After release, a prosthetic finger has to straighten by itself. A spring in its middle joint gives part of the force.

- The joint turns 97° from straight to bent.
- Torque: at least 20 N mm straight, no more than 70 N mm bent, or closing gets heavy.
- It sits on a 4.94 mm bush between two ears 8.2 mm apart.
- A link passes the joint with its nearest edge 3.7 mm from the axis.
- Backward, the rear segment offers a roof 5.2 mm above the axis. Over the axis, and up to 3.3 mm in front of it, that roof is only 3.9 mm high. Forward, the front segment offers one 3 mm above it, along each side. It starts 4.5 mm from the axis, where it covers only what lies more than 3.2 mm from the middle; its full width starts about 7 mm from the axis.
- The front segment is pushed on after the spring is in place.
- 250,000 cycles, with washing and sweat.
- 500 a year.

Room is the difficulty: between the bush and the link there is little more than a millimetre of radius, and 8.2 mm of length. Flat 301 wire, 0.6 mm along the axis and 0.8 mm deep, uses it best. Round 0.6 mm wire would have a quarter of the stiffness.

Eleven coils of 3.1 mm mean radius give about 22 N mm per radian. Wound up by 58° at assembly, the spring gives 22 N mm straight and 60 N mm at 97°. The coils' outside radius is 3.5 mm, clear of the link. At a pitch of 0.67 mm the body is 8.0 mm long, so the ears locate it.

Both legs are straight and lie under the roofs, 6 mm long to the rear and 8.5 mm to the front. The front leg leaves the coils 3.5 mm above the axis, higher than its roof, so it bears on the roof's near edge, 4.5 mm from the axis, and not on the full-width part. So the leg slopes down by 6.7°, which leaves its tip 0.5 mm below the roof. With the tip against the roof, it would slope by only 3.3° and run 0.24 mm into that edge. The leg lies 3.4 to 4.0 mm from the middle, so the edge takes its full width.

The model shows the spring in place, with the joint bent 20°. In the free shape, the front leg must stand 58 + 20 = 78° further up. Made as drawn, the spring would give nothing when straight.

Unwound, with the joint straight, the front leg would stand 51° up, but the rear segment's roof, 3.9 mm high in front of the axis, stops it at about 6°. So the spring must be wound by 45° to go in at all. The front leg's tip then lies 4.4 mm above the axis, still higher than the front roof. So the leg is pressed further down, and held below that roof while the front segment is pushed home.

Bending stress is 60 / 0.064 = 940 MPa, about 1,020 with the coil's curvature. That is high for 250,000 cycles, so the wire needs at least 1,620 MPa of strength and a cycle test.

The model, in build123d:

```python
"""Middle joint spring, drawn wound up, as it sits with the joint bent 20 degrees; this is not its free shape.

The joint's axis is Z. The rear leg points to -X, and the roofs lie toward -Y.
"""

from collections import namedtuple
from math import acos, asin, atan2, cos, degrees, hypot, radians, sin
from build123d import *

PROXIMAL_L = 42
MIDDLE_L = 25
NOTCH_PITCH = 7.5
TRACK_PIN, MIDDLE_PIN = (11, 27), (10.5, -52)
NOSE_PIN, DISTAL_PIN = (5.7, 33), (8.2, -80)
PROXIMAL_ROOF = 5.2
PIP_ROOFS, DIP_ROOFS = (PROXIMAL_ROOF, 3), (3.7, 3)  # what the legs of the return springs press on
Winding = namedtuple("Winding", "width depth radius coils pitch legs roofs preload")
# The front leg bears on its roof's near edge, 4.5 from the axis, so its tip lies only 2.49 high
PIP_SPRING = Winding(0.6, 0.8, 3.1, 11, 0.67, (6, 8.5), (PROXIMAL_ROOF, 2.49), 58)  # 22 N mm straight, 60 bent; the ears locate it
DIP_SPRING = Winding(0.8, 1.2, 3.85, 8, 0.84, (7, 7), DIP_ROOFS, 31)  # 60 N mm straight, 176 bent
INDEX_AT, INDEX_CLICKS = ((-6.5, 11, 94), 30, 58, 37), 2
SECOND_AT, SECOND_CLICKS = ((-15.5, 24, 112.5), 34, 50, 38), 3


def polar(radius, angle, x=0):
    return x + radius * cos(radians(angle)), radius * sin(radians(angle))


def link_length(length, anchor, crank):
    (ax, az), (bx, bz) = polar(*anchor), polar(*crank, length)
    return hypot(bx - ax, bz - az)


def coupled(length, anchor, crank, angle):
    """One crossed four-bar: the next joint's angle, and the link's slope against the phalanx that it runs through."""
    link = link_length(length, anchor, crank)
    ax, az = polar(anchor[0], anchor[1] + angle, -length)
    reach = hypot(ax, az)
    way = degrees(atan2(az, ax) + acos((crank[0] ** 2 + reach**2 - link**2) / (2 * crank[0] * reach))) - 360
    bx, bz = polar(crank[0], way)
    return crank[1] - way, degrees(atan2(az - bz, bx - ax))


def aimed(place, heading, roll, rise):
    return Pos(place) * Rot(0, -heading, 0) * Rot(roll, 0, 0) * Rot(0, -rise, 0)


def at(point, y=0):
    return Pos(point[0], y, point[1])


LONG_LINK_L = link_length(PROXIMAL_L, TRACK_PIN, MIDDLE_PIN)
SHORT_LINK_L = link_length(MIDDLE_L, NOSE_PIN, DISTAL_PIN)


def leg_rises(spring):
    """How far each leg of a return spring is tilted when its tip lies under its roof."""
    outside = spring.radius + spring.depth / 2
    return [degrees(asin(roof / hypot(length, outside)) - atan2(outside, length)) for length, roof in zip(spring.legs, spring.roofs)]


def spring_wrap(spring, bend):
    return 360 * spring.coils + bend - sum(leg_rises(spring))


def spring_line(spring, bend):
    height = spring.pitch * spring_wrap(spring, bend) / 360
    coils = Edge.make_helix(spring.pitch, height, spring.radius, center=(0, 0, -height / 2)).rotate(Axis.Z, -90)
    ways = [(coils % end).project_to_plane(Plane.XY).normalized() for end in (0, 1)]
    return Wire([Edge.make_line(coils @ 0 - ways[0] * spring.legs[0], coils @ 0), coils, Edge.make_line(coils @ 1, coils @ 1 + ways[1] * spring.legs[1])])


class Finger:
    """The places of one finger's links after so many clicks of its ratchet."""

    def __init__(self, place, clicks):
        self.knuckle = clicks * NOTCH_PITCH
        self.middle_joint, long_slope = coupled(PROXIMAL_L, TRACK_PIN, MIDDLE_PIN, self.knuckle)
        self.end_joint, short_slope = coupled(MIDDLE_L, NOSE_PIN, DISTAL_PIN, self.middle_joint)
        self.track = aimed(*place)
        self.proximal = self.track * Rot(0, self.knuckle, 0)
        self.middle = self.proximal * Pos(PROXIMAL_L, 0, 0) * Rot(0, self.middle_joint, 0)
        self.distal = self.middle * Pos(MIDDLE_L, 0, 0) * Rot(0, self.end_joint, 0)
        self.long_link = self.track * at(polar(*TRACK_PIN)) * Rot(0, self.knuckle + long_slope, 0)
        self.short_link = self.proximal * at(polar(*NOSE_PIN, PROXIMAL_L)) * Rot(0, self.middle_joint + short_slope, 0)
        self.pins = [self.long_link, self.long_link * Pos(LONG_LINK_L, 0, 0), self.short_link, self.short_link * Pos(SHORT_LINK_L, 0, 0)]

    @property
    def middle_spring(self):
        return self.proximal * Pos(PROXIMAL_L, 0, 0) * Rot(0, leg_rises(PIP_SPRING)[0] + (self.middle_joint - INDEX.middle_joint) * 0.6, 0) * ACROSS

    @property
    def return_spring(self):
        return self.middle * Pos(MIDDLE_L, 0, 0) * Rot(0, leg_rises(DIP_SPRING)[0] + (self.end_joint - INDEX.end_joint) / 2, 0) * ACROSS


FINGERS = INDEX, SECOND = Finger(INDEX_AT, INDEX_CLICKS), Finger(SECOND_AT, SECOND_CLICKS)
ACROSS = Rot(-90, 0, 0)
spring = PIP_SPRING
bend = INDEX.middle_joint

first, coils, last = spring_line(spring, bend).order_edges()
with BuildPart() as wound:
    for leg, path in ((first, first), (last, last), (first, coils)):
        with BuildSketch(Plane(path @ 0, x_dir=(0, 0, 1), z_dir=leg % 0)):
            Rectangle(spring.width, spring.depth)
        sweep(path=path, is_frenet=True)

result = wound.part
```
